- This is the elastic body of a strain-gauge weighing cell for a 200 g balance with 0.01 g steps.
- Datum: middle of the body's length, on the level of its seat; y runs lengthwise.
- Fixed end: seat from y = 34 onward, between shoulders 12.1 mm apart. Two M3 screws come up at y = 41 and 50, reaching 6 mm in.
- Free end: a flat arm is held by two M3 screws from above at y = −41 and −50, also 6 mm in. Its underside is 26 mm above the seat. It runs back over the body to y = 15 without touching it.
- The load acts down at y = 8: 200 g plus 35 g of dead load. Rate it at 300 g.
- Stops limit the free end to 0.55 mm either way.
- Four foil gauges, 9 × 6 mm, need flat places with about 0.07% strain at the rating.
- Room: 27 wide, y from −73 to 58, 35 high.

The free end has to sink without tilting, so the body is a parallelogram: two 20.8 mm bores, 50 mm apart and joined by a 12 mm slot, leave four webs. It is milled from 7075-T6, which has a high elastic limit.

With the body 12 wide and 22 high, the webs are 0.6 mm thick. At 2.94 N each carries 2.94 × 50 / 4 = 37 N mm, so the stress is 6 × 37 / (12 × 0.6²) = 51 MPa, or 0.07% strain. The end moves about 0.5 mm, and at the 0.55 mm stop, dead load included, the stress is still under 70 MPa.

The gauges lie on the flat outer faces over the webs. A pad 4 mm high at the free end lifts the arm clear of the rest of the beam. The M3 threads are 9 mm deep, in holes drilled to 12.

The part in FreeCAD (millimetres):

```python
"""Load cell."""

import math
import FreeCAD as App
import Part
from FreeCAD import Vector

CELL_Y, CELL_L, CELL_W, CELL_H, CELL_PAD, CELL_WEB, CELL_SPAN, CELL_WAIST = 92, 110, 12, 22, 4, 0.6, 50, 12
FIXED_HOLES, FREE_HOLES = [[(0, CELL_Y + side * y) for y in (41, 50)] for side in (1, -1)]
CELL_TAP = 9
CELL_DRILL = 12


def bores(spots, d, z0, z1):
    way = Vector(0, 0, 1 if z1 > z0 else -1)
    return [Part.makeCylinder(d / 2, abs(z1 - z0), Vector(x, y, z0), way) for x, y in spots]


CELL_OUTLINE = [(-CELL_L / 2, 0), (CELL_L / 2, 0), (CELL_L / 2, CELL_H), (-CELL_L / 2 + 18 + CELL_PAD, CELL_H), (-CELL_L / 2 + 18, CELL_H + CELL_PAD), (-CELL_L / 2, CELL_H + CELL_PAD)]


def cell_beam():
    """Two bores leave four thin webs, on which the beam bends as a parallelogram."""
    x = -CELL_W / 2
    points = [Vector(x, y, z) for y, z in CELL_OUTLINE]
    beam = Part.Face(Part.makePolygon(points + points[:1])).extrude(Vector(CELL_W, 0, 0))
    corner = Vector(0, *CELL_OUTLINE[3])
    beam = beam.makeFillet(5, [e for e in beam.Edges if e.CenterOfMass.distanceToPoint(corner) < 0.01])

    r = CELL_H / 2 - CELL_WEB
    y = CELL_SPAN / 2 - math.sqrt(r**2 - (CELL_WAIST / 2) ** 2)
    end = CELL_SPAN / 2 + r
    middle = CELL_H / 2
    low, high = middle - CELL_WAIST / 2, middle + CELL_WAIST / 2
    # each bore runs from one side of the waist round to the other
    a, b = Vector(x, -y, low), Vector(x, y, low)
    c, d = Vector(x, y, high), Vector(x, -y, high)
    window = Part.Wire([
        Part.LineSegment(a, b).toShape(),
        Part.Arc(b, Vector(x, end, middle), c).toShape(),
        Part.LineSegment(c, d).toShape(),
        Part.Arc(d, Vector(x, -end, middle), a).toShape(),
    ])
    return beam.cut(Part.Face(window).extrude(Vector(CELL_W, 0, 0)))


cell = cell_beam()
for spots, z, way in ((FIXED_HOLES, 0, 1), (FREE_HOLES, CELL_H + CELL_PAD, -1)):
    spots = [(x, y - CELL_Y) for x, y in spots]
    for hole in bores(spots, 3, z, z + way * CELL_TAP) + bores(spots, 2.5, z, z + way * CELL_DRILL):
        cell = cell.cut(hole)

result = cell.removeSplitter()
Part.show(result)
```
